Needed: 100,000 a year of the shaft that joins a robot's drive wheel to its gearbox. Positions are along the shaft from the gearbox's wheel-side face, positive into the gearbox.

- Plastic wheel hub: bore 5.87 mm at its middle, opening to 6.00 at both ends, from -20.3 to -8.1. Beyond it is a recess 9.2 across and 2.0 deep.
- Bronze bush: bore 6.02, from -7.9 to 2.1.
- Plastic gear: bore 4.94, from 2.4 to 7.2.
- Blind hole of 5.2 in the gearbox cover, from 10.4 to 13.5, steadies the end.
- Hub and gear are both pressed on over the gearbox end, the hub before the shaft enters the bush and the gear after, and must not turn on the shaft.
- Load: 40 N across the shaft at -12.5 when the whole robot stands on one wheel; torque 0.6 N m at most.
- Household dust and damp.

The shaft is short, stepped and needed in large numbers, so I head it from soft steel wire and zinc it against damp. No metal is cut away.

A head of 8.6 x 1.8 mm fills the hub's recess and keeps the wheel from coming off. The journal is 5.96, which runs with 0.06 of play in the bush. Past the bush the shaft steps down to 5.0, so that it passes the bearing freely and the gear goes on over the same end as the hub, after it.

Both plastic seats are to be knurled, though the model shows them smooth: from -19.3 to -9.1 under the hub and from 2.6 to 7.2 under the gear. The hub's bore widens to 5.98 at the ends of its knurl, so that knurl is rolled up to 6.1 over the crests, to bite along its whole length. The knurls carry the torque without a key or flat, and the journal between them stays smooth.

Strength is ample. Bending at the bush's middle is 40 x 9.6 = 384 N mm, or 18 MPa, and 0.6 N m puts 24 MPa of shear in the 5 mm end. The tip is chamfered for the blind hole and ends at 13.1.

The model, in FreeCAD:

```python
"""Axle."""

import FreeCAD as App
import Part
from FreeCAD import Vector

TYRE_X = 113
ARM_X = 137
ARM_T = 1.9
ARM_DEPTH = 12.8
GEAR_Z = ARM_T + 0.5


def turned(*profile):
    """A (radius, z) profile revolved about z."""
    points = [Vector(r, 0, z) for r, z in profile]
    face = Part.Face(Part.makePolygon(points + points[:1]))
    return face.revolve(Vector(0, 0, 0), Vector(0, 0, 1), 360)


AXLE_HEAD_Z = TYRE_X + 3.7 - ARM_X
AXLE_PROFILE = [(0, AXLE_HEAD_Z - 1.8), (4, AXLE_HEAD_Z - 1.8), (4.3, AXLE_HEAD_Z - 1.5), (4.3, AXLE_HEAD_Z), (2.98, AXLE_HEAD_Z), (2.98, GEAR_Z - 0.3),
                (2.5, GEAR_Z), (2.5, ARM_DEPTH - 0.1), (2.1, ARM_DEPTH + 0.3), (0, ARM_DEPTH + 0.3)]

result = turned(*AXLE_PROFILE)
Part.show(result)
```
